A light mast folds down onto a vehicle roof, and a 25 mm steel shaft through its head comes to rest in two of these, one at each side; that makes 1,000 a year. The shaft arrives almost straight from above, up to 3.4 mm off line, and its axis ends 123 mm above the deck. It rests on a foam cushion that sits 100 to 122 mm above the deck, 34 mm wide at its foot and 28 mm at its top, which is hollowed for the shaft down to 115 mm above the deck. On rough roads each support carries about 200 N. It stands on the deck, and a tie plate 12 mm thick and 90 mm deep meets its inner face there. Along the shaft there is 32 mm between the head's bearing and the lamp hub. It is outdoors all year.

The shaft has to find its seat unaided, so the top is a wide notch. It is 67 mm across at the mouth, 186 mm above the deck, and narrows at 17° a side to 28 mm at the cushion. That catches a shaft some 20 mm off line, far more than the 3.4 mm expected. Below the neck the notch widens again to 34 mm, so the cushion is dovetailed in and cannot lift out with the shaft.

I cut it from 12 mm 5052-H32 plate, 90 mm wide to match the tie plate, to which it is TIG-welded. The load is small for this section. The thickness gives the cushion a broad seat and leaves 20 mm of the gap free along the shaft. The tips are rounded at 4.5 mm, and it is powder-coated after welding.

The model, in CadQuery:

```python
"""Cradle fork."""

from math import radians, tan
import cadquery as cq

CRADLE_D = 90
CRADLE_T = 12
FORK_H = 186
FORK_ANGLE = 17
FORK_APEX = 76
CUSHION_W, CUSHION_FLOOR, CUSHION_TOP = 34, 100, 122  # dovetailed into the notch; the stowed shaft sinks 4.5 into it
NOTCH_MOUTH, NOTCH_NECK = [(z - FORK_APEX) * tan(radians(FORK_ANGLE)) for z in (FORK_H, CUSHION_TOP)]

half = CRADLE_D / 2
right = [
    (half, 0),
    (half, 130),
    (half - 2, FORK_H),
    (NOTCH_MOUTH, FORK_H),
    (NOTCH_NECK, CUSHION_TOP),
    (CUSHION_W / 2, CUSHION_FLOOR),
]
notch_corners = cq.selectors.BoxSelector(
    (-CUSHION_W / 2 - 1, CUSHION_FLOOR - 1, -1),
    (CUSHION_W / 2 + 1, CUSHION_FLOOR + 1, CRADLE_T + 1),
)

result = (
    cq.Workplane("XY")
    .polyline(right + [(-x, y) for x, y in reversed(right)])
    .close()
    .extrude(CRADLE_T)
    .edges("|Z").edges(">Y").fillet(4.5)
    .edges("|Z").edges(notch_corners).fillet(2)
)
```
